- Large belt pulley in a robot's forearm; it turns the gears that spin the welding torch.
- Sits on a 12 mm shaft against a stop ring. The shaft ends 6.5 mm beyond that ring and has a 4 mm key, 6 mm long, standing 1.5 mm out. A 16 mm washer and end screw hold the pulley.
- Belt: 3 mm pitch, 6 mm wide, its middle 3.5 mm from the stop ring. It is already guided by flanges on the 17-tooth motor pulley.
- Motor: 0.32 N m continuous, 0.8 N m peak. The gears after this pulley reduce by 10.56, and 85% of the torque arrives. The torch axis must get 12 N m continuously, 7 to hold its load and 5 for constant starts and stops.
- Free radius round the shaft: 37.9 mm, belt included; the screw bosses of the forearm's side cover set it.
- Clean, dry room.
- Yearly need: 1,500.

Torque sets the size. Each unit of belt ratio gives 0.32 × 0.85 × 10.56 = 2.87 N m at the torch, so 12 N m needs a ratio of 4.18. With 17 teeth on the motor, 71 fall just short; I take 73, which gives 12.3 N m. The outside diameter is then 68.95 mm, and the belt's back runs at 35.8 mm radius, inside the free 37.9.

The pulley is a plain disc 7 mm wide, centred on the belt. It has no flanges, because the small pulley guides the belt already, and so the belt slips on from the side. It stands half a millimetre beyond the shaft's end, so the washer clamps the pulley.

At peak the key carries 0.8 × 73/17 = 3.4 N m, or 573 N at 6 mm radius. On 1.5 × 6 mm that is 64 MPa, well within 6061-T6. The disc is turned, its grooves are milled and the keyway is broached.

The part in CadQuery (millimetres):

```python
"""J6 pulley."""

import math
import cadquery as cq


def pulley_d(teeth):
    return round(teeth * BELT_PITCH / math.pi - 2 * BELT_CORD, 2)


KEY = {8: (2, 0.8, 1), 10: (3, 1.2, 1.4), 12: (4, 1.5, 1.8), 16: (5, 2, 2.3), 19: (6, 2.5, 2.8)}  # DIN 6885 by shaft: width, height over the shaft, depth in the hub
BELT_PITCH = 3
BELT_CORD = 0.38
GROOVE_W, GROOVE_DEPTH, PULLEY_W = 1.9, 1.2, 7
J6_TEETH = (17, 73)
SHANK_D = 12
EDGE = 0.2

teeth = J6_TEETH[1]

wheel = (
    cq.Workplane("XY")
    .circle(pulley_d(teeth) / 2)
    .circle(SHANK_D / 2)
    .extrude(PULLEY_W)
    .faces("<Z or >Z")
    .edges()
    .chamfer(EDGE)
)

width, _, depth = KEY[SHANK_D]
keyway = cq.Workplane("XY").box(SHANK_D / 2 + depth, width, PULLEY_W, centered=(False, True, False))

grooves = (
    cq.Workplane("XY")
    .polarArray(pulley_d(teeth) / 2 - GROOVE_DEPTH + 2, 0, 360, teeth)
    .slot2D(4, GROOVE_W)
    .extrude(PULLEY_W)
)

result = wheel.cut(keyway).cut(grooves)
```
